Design the worm that takes a 2,800 rpm motor down to 82 rpm in the oil-filled gearbox of a wood feeder.

Heights are from the wheel's axis, along the motor's upright shaft.

- Wheel: phosphor bronze, 34 teeth, module 2, 74 mm over its rim, 48 mm from the shaft. It will be hobbed to suit this worm, right-hand.
- Motor: face at +67; shaft 19 mm, 40 mm long, with a 5 mm cross hole at +47.
- The gearbox floor is at -15.5, where the room is 36 x 34 mm; it widens upward.
- The wheel is in place first, and the worm is wound down into it.
- Torque: 2 N m running, 3 N m at starts. The thread's thrust is 1.2 kN running and up to 1.8 kN at starts, either way.
- Yearly need: 3,000.

A ratio of 34 on 34 teeth means a single start. With a lead of 6.3 mm the 48 mm centres leave a pitch diameter of 27.8 mm. The thread then slides at about 4 m/s, so I harden its flanks by induction and polish them to spare the bronze. The body is turned C45.

The threaded part is 28 mm long. Both ends are bevelled 35 degrees to just under the root, so the thread runs out blunt and has no thin edge to break or to cut the wheel as it is wound in. Full height remains over 21 mm.

Above the thread a 22 mm neck gives the tool its run-out and clears the wheel's rim, which at that height is still only about 14 mm from the worm's axis. An R1 blend joins thread and neck.

The 29 mm hub leaves 5 mm of wall round the 19 mm bore. Its bore is 37 mm deep, so the shaft's end doesn't touch the floor. A 5 mm cross pin carries torque and thrust both ways.

The part in CadQuery (millimetres):

```python
"""Worm. Single start, right hand; z = 0 is level with the wheel's axis, where a gap faces +x."""

import math
import cadquery as cq

LEAD_IN = 0.5
MOTOR_AT = (14, 101)
MODULE = 2
WHEEL_TEETH = 34
WORM_LEAD = 6.3
WORM_CENTRES = 48
WHEEL_AT = (MOTOR_AT[0] + WORM_CENTRES, 152)
WORM_THREAD_L, WORM_RELIEF, WORM_HUB_D, WORM_TOP, WORM_BORE_L, WORM_PIN_Z = 28, 8, 29, 215, 37, 199
WHEEL_PD = WHEEL_TEETH * WORM_LEAD / math.pi
WORM_PD = 2 * WORM_CENTRES - WHEEL_PD
MOTOR_SHAFT_D = 19


def polar(r, angle, about=(0, 0)):
    return about[0] + r * math.cos(math.radians(angle)), about[1] + r * math.sin(math.radians(angle))


def tan(angle):
    return math.tan(math.radians(angle))


WORM_TIP, WORM_ROOT = WORM_PD / 2 + MODULE, WORM_PD / 2 - 1.25 * MODULE
WORM_GAP = WORM_LEAD / 2 - 2.5 * MODULE * tan(20)  # at the root
WORM_ENDS = (-WORM_THREAD_L / 2, WORM_THREAD_L / 2)
WORM_NECK, WORM_NECK_R, WORM_BEVEL = WORM_ROOT - 0.4, 1, 35  # both ends are bevelled to under the root, so that the thread runs out blunt
WORM_BEVEL_L, WORM_BLEND = (WORM_TIP - WORM_NECK) * tan(WORM_BEVEL), WORM_NECK_R * tan(45 - WORM_BEVEL / 2)
WORM_DRILL, WORM_DRILLED = MOTOR_SHAFT_D - 0.5, WORM_BORE_L + 0.6

# the hardened flanks are polished, not ground
top, pin_z, flare = WORM_TOP - WHEEL_AT[1], WORM_PIN_Z - WHEEL_AT[1], (WORM_TIP + 0.5 - WORM_ROOT) * tan(20)
groove = (
    cq.Workplane("XZ")
    .polyline([
        (WORM_ROOT, -WORM_GAP / 2),
        (WORM_TIP + 0.5, -WORM_GAP / 2 - flare),
        (WORM_TIP + 0.5, WORM_GAP / 2 + flare),
        (WORM_ROOT, WORM_GAP / 2),
    ])
    .close()
    .sweep(cq.Wire.makeHelix(WORM_LEAD, WORM_LEAD, WORM_PD / 2), isFrenet=True)
)

worm = (
    cq.Workplane("XZ")
    .moveTo(0, WORM_ENDS[0])
    .lineTo(WORM_NECK, WORM_ENDS[0])
    .lineTo(WORM_TIP, WORM_ENDS[0] + WORM_BEVEL_L)
    .lineTo(WORM_TIP, WORM_ENDS[1] - WORM_BEVEL_L)
    .lineTo(*polar(WORM_BLEND, -WORM_BEVEL, (WORM_NECK, WORM_ENDS[1])))
    .tangentArcPoint((WORM_NECK, WORM_ENDS[1] + WORM_BLEND), relative=False)
    .lineTo(WORM_NECK, WORM_ENDS[1] + WORM_RELIEF)
    .lineTo(WORM_HUB_D / 2, WORM_ENDS[1] + WORM_RELIEF + 4)
    .lineTo(WORM_HUB_D / 2, top)
    .lineTo(0, top)
    .close()
    .revolve(360, (0, 0, 0), (0, 1, 0))
)
for k in range(-3, 3):
    worm = worm.cut(groove.translate((0, 0, k * WORM_LEAD)), clean=False)

# the motor shaft's bore, with its lead-in chamfer and drill point
bore = (
    cq.Workplane("XZ")
    .polyline([
        (0, top),
        (MOTOR_SHAFT_D / 2 + LEAD_IN, top),
        (MOTOR_SHAFT_D / 2, top - LEAD_IN),
        (MOTOR_SHAFT_D / 2, top - WORM_BORE_L),
        (WORM_DRILL / 2, top - WORM_BORE_L),
        (WORM_DRILL / 2, top - WORM_DRILLED),
        (0, top - WORM_DRILLED - WORM_DRILL / 2 / tan(59)),
    ])
    .close()
    .revolve(360, (0, 0, 0), (0, 1, 0))
)
pin_hole = cq.Workplane("XZ", origin=(0, 0, pin_z)).circle(5 / 2).extrude(WORM_HUB_D, both=True)

result = worm.cut(bore).cut(pin_hole)
```
